Behind the battery of a driverless vehicle, something has to stop the battery when it is pushed home and carry the switchgear on the other side. One per vehicle, 40 a year, indoors.

Datum: lower left corner as seen from the battery's side, x along, z up from the chassis floor, mm.
- Two chassis walls face each other 244.6 apart, at x 0 and 244.6; the floor is at z 0. All three can be welded to.
- The battery weighs 17 kg, is 190 high and is slid in by hand.
- Four devices, about 1.4 kg together, have ears 4 thick and M4 x 10 screws in pairs 70 apart, one above the other. Pair centres: (53.6, 52.6), (113.6, 52.6), (173.6, 52.6) and (137.6, 140.6).
- Power cables cross above it; nothing may stand higher than z 220.

One plate does both jobs: it backs the battery on one side and the switchgear screws to the other. It fills the 244.6 mm between the two walls and is welded to them and to the floor, so a battery pushed in hard loads three edges instead of a bracket.

I make it 210.6 mm high. That covers the full height of the battery and the upper screws at z 175.6, and stays under the cables.

The material is S235, 3.42 mm thick, laser-cut flat. Eight M4 holes are tapped directly in it, and the screws hold in them by just over four turns each, which is ample for 1.4 kg of devices. It also means that no nuts stand out on the battery's side, where nobody could hold them.

The screws mustn't stand out there either, and M4 x 10 do: 10 less 4 of ear and 3.42 of plate leaves 2.6 mm, and a battery pushed home strikes their ends before it meets the plate. So I ask the switchgear's designer for eight M4 x 8 instead, with a large washer, 12 across and 1 mm thick, under each head. 8 less 1 of washer and 4 of ear leaves 3 mm of thread in the plate, which ends 0.4 mm inside it. The usual 0.8 mm washer leaves only 0.2 mm, and a screw of this length may be 0.3 mm too long.

The model, in FreeCAD:

```python
"""Power plate. Stops the battery, and carries fuses and contactors on its far face.

Drawn flat, seen from the battery's side, with y as the height. The brief's datum, the lower left corner,
lies at x = -194.58, y = 29.42; the switchgear's face is z = 0.
"""

import FreeCAD as App
import Part
from FreeCAD import Vector

T_FRAME = 3.42
SIDES = (-1, 1)  # lower screw of a pair first
FLOOR_Z = 26
FLOOR_TOP = FLOOR_Z + T_FRAME
BAY_X = (-198, 50)
POWER_X = (BAY_X[0] + T_FRAME, BAY_X[1])
POWER_TOP = 240
POWER_SPAN = 70
SWITCHGEAR_AT = ((-21, 82), (-141, 82), (-57, 170), (-81, 82))


def block(x, y, z):
    """A box between pairs of coordinates."""
    return Part.makeBox(x[1] - x[0], y[1] - y[0], z[1] - z[0], Vector(x[0], y[0], z[0]))


def rounds(points, d, length):
    """Cylinders with their middles on the points."""
    return [Part.makeCylinder(d / 2, length, Vector(x, y, -length / 2)) for x, y in points]


def holes(shape, points, d, length=30):
    return shape.cut(rounds(points, d, length))


plate = block(POWER_X, (FLOOR_TOP, POWER_TOP), (0, T_FRAME))
# Tapped M4, for M4 x 8 screws with 1 mm washers, which end inside the plate
plate = holes(plate, [(x, z + end * POWER_SPAN / 2) for x, z in SWITCHGEAR_AT for end in SIDES], 4)

result = plate
Part.show(result)
```
